- Leads shielding gas round the arc of a robot welding torch.
- Datum: shoulder of the insulator that carries it, 21 mm across; sizes run toward the arc.
- Insulator: outside thread M18 × 1, 14 mm long, beginning 2 mm from the shoulder; the 2 mm between are plain, 18 across.
- Gas comes out of the tip holder 18 mm from the shoulder.
- Contact tip on the same axis: 8 mm across, tapering from 54 mm on to 4 mm at its end at 64. The wire point lies at 78.
- The part must not touch the tip, which is live, and must let the torch into corners.
- Strong heat from the arc at 350 A, and constant spatter; cleaned often, changed by hand.
- 1500 yearly for new torches.

Heat and spatter decide the material. Copper leads heat away from the mouth, and nickel plating keeps spatter from sticking, so the nozzle cleans easily. It is round throughout and turned from bar.

It is 66 mm long and ends 2 mm past the contact tip, so the tip is sheltered and the wire stays in view. The bore is 17 mm round the gas ports, where the flow can spread, and narrows to 14 from 44 mm on. That leaves 3 mm round the 8 mm part of the tip and 5 mm at its end, so spatter needs time to bridge the gap.

Outside it starts at 21 mm, flush with the insulator, and tapers to 17 over the last 20 mm to get into corners. The wall at the mouth is still 1.5 mm.

A short 18.4 mm relief at the rear passes over the plain 2 mm, so the nozzle screws right up to the shoulder.

The part in OpenSCAD (millimetres):

```openscad
// Gas nozzle.

$fn = 96;

LEAD_IN = 0.3;
NOZZLE_THREAD = 14;
INSULATOR = 18;         // thread diameter, M18 fine

length = 66;
body_d = 21;
taper_start = 46;
tip_d = 17;

mouth_d = 18.4;
mouth_depth = 2.5;
bore_d = 17;
bore_start = 3.2;
bore_end = 44;
outlet_d = 14;
outlet_start = 44.6;

eps = 0.01;

// Outside and bore of the turned piece as (radius, z), with a lead-in on each square edge that stands out.
module half_section() {
    taper = [(body_d - tip_d) / 2, taper_start - length];
    tip_edge = [tip_d / 2, length] + LEAD_IN * taper / norm(taper);

    polygon([
        // outside
        [body_d / 2 - LEAD_IN, 0],
        [body_d / 2, LEAD_IN],
        [body_d / 2, taper_start],
        tip_edge,
        [tip_d / 2 - LEAD_IN, length],
        // bore
        [outlet_d / 2 + LEAD_IN, length],
        [outlet_d / 2, length - LEAD_IN],
        [outlet_d / 2, outlet_start],
        [bore_d / 2, bore_end],
        [bore_d / 2, bore_start],
        [mouth_d / 2, mouth_depth],
        [mouth_d / 2, LEAD_IN],
        [mouth_d / 2 + LEAD_IN, 0]
    ]);
}

rotate_extrude()
    difference() {
        half_section();
        // insulator thread
        translate([0, -eps])
            square([INSULATOR / 2, NOZZLE_THREAD + 4 + eps]);
    }
```
